A tilting rotary table for vertical mills turns each of its two axes through a worm and a bronze wheel. Design the worm; 100 are needed a year.

Positions run along its axis from the plane through the wheel's axis, positive toward the pulley.
- Wheel: 72 teeth, module 3, 231 mm across, throated to 21 mm from the worm's axis; its own axis is 135 mm away. It is cut for a single-start right-hand worm of 48 mm pitch diameter, with straight 20° flanks and 0.75 mm tip clearance.
- Load: 408 N m at the wheel, either way; 600 rpm at the worm.
- Needle bearing 17 × 29 × 20 from -82 to -62.
- Two taper roller bearings 32 × 58 × 17 from 123 to 157, then a 7 mm nut, M30×1.5.
- Lip seal for 28 mm at 172 to 179.
- Pulley, bore 24, from 187 to 217, with an 8 × 7 × 22 key.
- The worm must unscrew toward the pulley with the wheel in place.
- It runs in oil. The shop cannot grind threads.

At the wheel's 108 mm pitch radius, 408 N m push 408 / 0.108 = 3.8 kN along the worm. Both taper bearings therefore clamp between the nut and one 38 mm shoulder, and the needle journal floats.

One start of 9.42 mm lead on 48 mm gives a lead angle of 3.6°, shallow enough for friction to hold the wheel at rest. The thread is 54 mm over its tips and 40.5 mm at the root, at full height for 62 mm. The necks beside it are 38 mm, so the cutter runs out above them, and the far one passes the wheel's throat with 21 - 19 = 2 mm to spare.

Without thread grinding, the flanks must be true before hardening. So 31CrMoV9 is turned, stress relieved and shaved on its centres, then nitrided, which distorts little, and polished. The bearing seats are ground on the same centre holes, so thread and bearings run true to each other. Half-round reliefs at both bearing shoulders clear the grinding wheel.

CAD program (CadQuery, mm):

```python
"""Worm."""

from math import pi, radians, tan
import cadquery as cq

HALF_W = 167  # from the wheel's axis to the housing's face on the pulley's side
TIGHT = 0.03
PIN_FIT = 0.02  # how far the pulley's seat is under the pulley's bore, on the diameter
BREAK = 0.5
RELIEF_R = 1.5  # the half-round relief at a ground shoulder
CENTRE_HOLE = 6  # of 60 degrees, in shafts that are ground between centres
WORM_SEAL = (28, 40, 7)
MODULE = 3
PRESSURE_ANGLE = 20
LEAD = pi * MODULE
TIP_ROOM = MODULE / 4
WORM_D, WORM_HALF, WORM_RUN_OUT, WORM_NECK, WORM_END_D = 48, 31, 36, 19, 24
WORM_TIP = WORM_D / 2 + MODULE
WORM_ROOT = WORM_D / 2 - MODULE - TIP_ROOM
WORM_BEARING, WORM_NEAR = (32, 58, 17), 140  # taper rollers 320/32, face to face, and where their cones meet
NEEDLE_BEARING = (17, 29, 20)
WORM_FAR = -62
NEEDLE_RACE = 21
WORM_SEAT = WORM_BEARING[0] + TIGHT / 2
NEEDLE_SEAT = NEEDLE_BEARING[0] + TIGHT / 2
INNER_CUP, NEAR_CUP, WORM_START = WORM_NEAR - WORM_BEARING[2], WORM_NEAR + WORM_BEARING[2], WORM_FAR - NEEDLE_BEARING[2] - 1
CONE_NUT_THREAD, CONE_NUT = (30, 1.5), (38, 45, 7, 5, 2)  # KM6: face, outside, height, width and depth of the slots
PULLEY_W = 16.5
PULLEY_HUB = 13.5
PULLEY_OUT = 20
PULLEY_Z, PULLEY_LENGTH = HALF_W + PULLEY_OUT, PULLEY_W + PULLEY_HUB
WORM_KEY = (8, 7, 22, 4, 3.3)


def turned(*points):
    """A profile of (radius, z), revolved about z."""
    return cq.Workplane("XZ").polyline(points).close().revolve(360, (0, 0), (0, 1))


def undercut(d, z, way=1):
    """Relief for the grinding wheel, on the seat of this diameter that runs one way from a shoulder at z."""
    return (
        cq.Workplane("XZ")
        .center(d / 2 + RELIEF_R, z + way * RELIEF_R)
        .slot2D(4 * RELIEF_R, 2 * RELIEF_R)
        .revolve(360, (-d / 2 - RELIEF_R, 0), (-d / 2 - RELIEF_R, 1))
    )


def keyseat(shaft_d, key, z):
    width, _, length, deep, _ = key
    return cq.Workplane("YZ", origin=(shaft_d / 2 - deep, 0, z)).slot2D(length, width, 90).extrude(deep + 1)


def worm_gap(r):
    """Half the width of the thread's groove at a radius."""
    return LEAD / 4 + (r - WORM_D / 2) * tan(radians(PRESSURE_ANGLE))


def worm_blank():
    journal, seat, land, end = NEEDLE_SEAT / 2, WORM_SEAT / 2, WORM_SEAL[0] / 2, PULLEY_Z + PULLEY_LENGTH
    mouth, point = CENTRE_HOLE / 2, CENTRE_HOLE / 2 / tan(radians(30))
    collar, thread, thread_end = NEEDLE_RACE / 2 - 0.2, CONE_NUT_THREAD[0] / 2, NEAR_CUP + CONE_NUT[2] + 1
    pulley_seat = (WORM_END_D - PIN_FIT) / 2
    blank = turned(
        (0, WORM_START + point), (mouth, WORM_START), (journal - 1, WORM_START), (journal, WORM_START + 1),
        (journal, WORM_FAR), (collar, WORM_FAR), (collar, WORM_FAR + 10),
        (WORM_NECK, -WORM_RUN_OUT - 6), (WORM_NECK, -WORM_RUN_OUT), (WORM_TIP, -WORM_HALF), (WORM_TIP, WORM_HALF), (WORM_NECK, WORM_RUN_OUT),
        (WORM_NECK, INNER_CUP - BREAK), (WORM_NECK - BREAK, INNER_CUP), (seat, INNER_CUP),
        (seat, NEAR_CUP - 3 - BREAK), (seat - BREAK, NEAR_CUP - 3), (land, NEAR_CUP - 3), (land, NEAR_CUP - 1), (thread, NEAR_CUP),
        (thread, thread_end - 1), (land, thread_end), (land, PULLEY_Z - 2), (land - 0.5, PULLEY_Z), (pulley_seat, PULLEY_Z),
        (pulley_seat, end - 1), (pulley_seat - 1, end), (mouth, end), (0, end - point),
    )
    return blank.cut(undercut(NEEDLE_SEAT, WORM_FAR, -1)).cut(undercut(WORM_SEAT, INNER_CUP))


over = WORM_TIP + 1
groove = (
    cq.Workplane("XZ")
    .polyline([(WORM_ROOT, -worm_gap(WORM_ROOT)), (over, -worm_gap(over)), (over, worm_gap(over)), (WORM_ROOT, worm_gap(WORM_ROOT))])
    .close()
    .sweep(cq.Workplane(obj=cq.Wire.makeHelix(LEAD, LEAD, WORM_D / 2)), isFrenet=True)
)
worm = worm_blank()
for k in range(-5, 5):
    worm = worm.cut(groove.translate((0, 0, k * LEAD)))
worm = worm.cut(keyseat(WORM_END_D, WORM_KEY, PULLEY_Z + PULLEY_LENGTH / 2))  # keyed shaft 24

result = worm
```
